An 11 kg battery, 250 x 250 mm and 150 mm high, stands loose on a robot's chassis under a steel strap. The strap is 80 mm wide and runs over the middle of the battery from front to rear. Its underside is 2 mm above the battery's top, and it turns down at both ends, 251 mm apart. We need something in that gap, so that the battery doesn't rattle or jump when the machine crosses a door sill. Strap and battery slide in together from behind, so it must stay with the strap. Dry indoor use; 2,000 machines a year, one each.

The gap is 2 mm, and battery and strap both vary a little, so I fill it with foam that is squeezed in place. A 3 mm sheet gives 1 mm of squeeze, a third of its thickness, and still touches if the gap grows by a few tenths.

The pad is 70 x 200 mm. That keeps it 5 mm inside the strap's edges, where nothing can catch it as the battery slides in, and 25 mm short of its turned-down ends. If a sill throws the battery up with its own weight, 108 N spreads over 14,000 mm², only 8 kPa.

It is glued to the strap, so it comes out with it at a battery change. The shape is a plain rectangle with 5 mm corners, which don't peel as sharp ones do, cut on a steel-rule die.

The model, in CadQuery:

```python
"""Battery pad."""

import cadquery as cq

STRAP_HALF = 40

result = (
    cq.Workplane("XY")
    .rect(2 * (STRAP_HALF - 5), 200)
    .extrude(3)
    .edges("|Z")
    .fillet(5)
)
```
